- Hangs a diaphragm pump under a plastic spray tank. Datum: the tank's centre line; x across, y forward.
- Tank: four M4 threaded inserts in its flat underside at (±39, -70) and (±39, -22) mm, each with a 9 mm collar standing 1.5 mm proud.
- Pump: a flat foot on top, 48 mm wide, with M4 threads at (±18, -80) and (±18, -40), open upward. Its body is 54 mm in diameter.
- The pump set weighs 0.43 kg. A hard landing doubles that; the shaft turns at about 3,000 rpm.
- The pump is fixed to the bracket on the bench, then both go onto the tank from below.
- Room: the tank's outlet begins at y = 27.
- Pesticide drips and a daily wash.
- 1,000 a year.

The pump's threads open upward, toward the tank, so its screw heads need space between foot and tank. A hat section gives it: the floor takes the pump, and two flanges, 12 mm higher, meet the tank's inserts.

The load is only about 8 N in a hard landing, so 1.52 mm sheet is enough, and the upright webs stiffen it against the pump's vibration. 5052-H32 bends without cracking at the 1.6 mm inside radius, and anodising protects it from the spray. Laser cutting and four bends need no special tool.

The bracket is 96 mm long and 104 mm wide. Its floor is flat over the whole width of the pump's foot. The tank's screws sit at x = ±39, outside the pump's body, so a key reaches them from below with the pump in place. All eight holes are 4.5 mm.

The part in build123d (millimetres):

```python
"""Pump bracket. A hat section; z = 0 is the underside of its floor."""

import math
from build123d import *

M4_CLEAR = 4.5
BRACKET_T, BRACKET_DEPTH, BRACKET_HALF, BRACKET_WIDE, BRACKET_Y, BRACKET_R = 1.52, 12, 29, 52, (-108, -12), 1.6
BRACKET_SCREWS = [(x, y) for x in (-39, 39) for y in (-70, -22)]
PUMP_SCREWS = [(x, y) for x in (-18, 18) for y in (-80, -40)]


def mirrored(half):
    """A whole section from its right half, which runs from the floor's underside round the flange to the floor's upper face."""
    return [*half, *[(-x, y) for x, y in reversed(half)]]


t, half, top = BRACKET_T, BRACKET_HALF, BRACKET_DEPTH
section = mirrored([(half + t, 0), (half + t, top), (BRACKET_WIDE, top), (BRACKET_WIDE, top + t), (half, top + t), (half, t)])
with BuildPart() as bracket:
    with BuildSketch(Plane.XZ.offset(-BRACKET_Y[1])) as sketch:
        Polygon(*section, align=None)
        for corners, radius in (([(half, t), (half + t, top)], BRACKET_R), ([(half + t, 0), (half, top + t)], BRACKET_R + t)):
            fillet([v for v in sketch.vertices() if any(math.dist((abs(v.X), v.Y), c) < 0.01 for c in corners)], radius)
    extrude(amount=BRACKET_Y[1] - BRACKET_Y[0])
    with Locations(*BRACKET_SCREWS, *PUMP_SCREWS):
        Hole(M4_CLEAR / 2)

result = bracket.part
```
